- Sets the height of a wheel's bearing housing under a rail cart's frame, so that the wheels share the load.
- It lies between the housing's foot, 300 x 78 mm, and a machined seat of the same length that ends in a shoulder at either end.
- Two M20 bolts pass through it, on the foot's long centreline, 122 mm either side of the middle.
- Nominal gap: 3 mm. The height is corrected at assembly with the housing already hanging on slackened bolts, and one long side of the foot is open to reach in.
- Load: 36 kN in compression.
- Dusty floor, no upkeep. 320 a year.

Since the housing already hangs on its bolts, round holes won't do. The shim has two 22 mm slots, open toward one long side, and slips in past the bolts.

It measures 296 x 76 mm, which leaves 2 mm to each shoulder and 1 mm to each side of the foot. The corners are rounded to 3 mm so they don't catch on the way in. After the slots about 20,400 mm² remains, so 36 kN presses with 1.8 MPa. Strength plays no part.

What counts is flatness and rust. Galvanised sheet comes with both settled and needs no coating after laser cutting. The 3 mm is a nominal pack: the fitter makes it up from thinner leaves of the same outline, and so can go up or down.

The model, in FreeCAD:

```python
"""Housing shim."""

import FreeCAD as App
import Part
from FreeCAD import Vector

HOUSING_W = 78
FOOT_L = 300
FOOT_BOLT = 122
SHIM_T = 3
CLEAR = {3: 3.4, 4: 4.5, 5: 5.5, 6: 6.6, 8: 9, 10: 11, 12: 13.5, 14: 16, 16: 17.5, 20: 22, 24: 26}
SIDES = (-1, 1)
length = FOOT_L - 4
width = HOUSING_W - 2
t = SHIM_T
bolts = [side * FOOT_BOLT for side in SIDES]
d = CLEAR[20]


def slot(x):
    r = d / 2
    end = Part.Arc(Vector(x - r, 0, 0), Vector(x, -r, 0), Vector(x + r, 0, 0)).toShape()
    sides = Part.makePolygon([
        Vector(x + r, 0, 0),
        Vector(x + r, width, 0),
        Vector(x - r, width, 0),
        Vector(x - r, 0, 0),
    ])
    return Part.Face(Part.Wire([end] + sides.Edges)).extrude(Vector(0, 0, t))


plate = Part.makeBox(length, width, t, Vector(-length / 2, -width / 2, 0))
plate = plate.makeFillet(3, [e for e in plate.Edges if e.BoundBox.ZLength > t / 2])

result = plate.cut([slot(x) for x in bolts])
Part.show(result)
```
